- What it does: forms the top of a book press's stand and the lower pressing face, for work up to 500 x 300 mm.
- Datum: centre of its underside; x to the right, y to the rear.
- Case below: 620 x 360 outside; the bed finishes flush with it.
- Two uprights pass through at y = 0, each 96 front to back and 18 thick, edges rounded 2, outer faces at x = ±310. Their grain is vertical.
- A bearer, 96 wide, runs under it from upright to upright. Its 4 mm screws enter the bed by 14 at x = ±200, y = 0.
- Battens at front and rear: 4 mm screws enter by 15 at x = ±70 and ±210, y = -120 and 140. Only these can slide front to back.
- Load: 2,000 N, centred, for hours.
- Damp linen lies on it, and it must not mark the work. Humidity runs from 35 to 65%.
- Volume: 60 a year.

All fixings come from below, so the pressing face has no holes. With 20 mm of thickness, pilot holes 15.5 mm deep leave 4.5 mm under the face.

The bed is a mahogany panel, glued up from narrow boards, then planed, notched and varnished as one piece. Its grain runs left to right, so it helps the bearer across the long span. It also swells front to back just as the uprights do, so 0.5 mm of play round each is enough. The notch corners are rounded 2 mm like the uprights' edges.

Across the grain it is weaker. Under 500 x 300 mm work at 2,000 N it overhangs the bearer by 102 mm. Even with no help from the case, that is 69 N·mm for each millimetre of length, or about 1 MPa. The outer edges are broken 1 mm.

The model, in FreeCAD:

```python
"""Bed board."""

import math

import FreeCAD as App
import Part
from FreeCAD import Vector

WIDTH = 620
DEPTH = 360
BED_T = 20
EDGE_R, EASE = 2, 1  # rounded and broken edges
BOARD_T, RAIL_T = 18, 38
END_PLAY = 0.5
SLIP = 0.5  # play of what is pushed in dry
CLEAT_T = 25
CLEAT_FACES = (RAIL_T - DEPTH / 2, DEPTH / 2 - BOARD_T)  # the insides of top rail and back
UPRIGHT_W = 96
UPRIGHT_T = 18
LONG_SCREW = (4, 40, 2.8, 5)
BED_SCREW_X = (-210, -70, 70, 210)
BED_SCREW_OUT = 22
BED_SCREWS = [(x, y - math.copysign(BED_SCREW_OUT, y)) for y in CLEAT_FACES for x in BED_SCREW_X]
BEARER_SCREW_X = (-200, 200)


def pilot_depth(screw, through):
    return screw[1] - through + END_PLAY


def is_upright(edge):
    return abs(edge.Vertexes[0].Z - edge.Vertexes[-1].Z) > 1e-6


def panel(length, wide, thick, play):
    """The bed, notched for the uprights. Its boards are edge-glued first and then planed as one piece"""
    board = Part.makeBox(length, wide, thick, Vector(-length / 2, -wide / 2, 0))
    board = board.makeChamfer(EASE, [e for e in board.Edges if not is_upright(e)])
    notch_x = 2 * (UPRIGHT_T + play)
    notch_y = UPRIGHT_W + 2 * play
    notches = []
    for x in (-WIDTH / 2, WIDTH / 2):
        notch = Part.makeBox(notch_x, notch_y, thick, Vector(x - notch_x / 2, -notch_y / 2, 0))
        # round corners
        notches.append(notch.makeFillet(EDGE_R, [e for e in notch.Edges if is_upright(e)]))
    return board.cut(notches)


pilots = [
    Part.makeCylinder(LONG_SCREW[2] / 2, pilot_depth(LONG_SCREW, CLEAT_T), Vector(x, y, 0))
    for x, y in BED_SCREWS + [(x, 0) for x in BEARER_SCREW_X]
]

result = panel(WIDTH, DEPTH, BED_T, SLIP).cut(pilots)
Part.show(result)
```
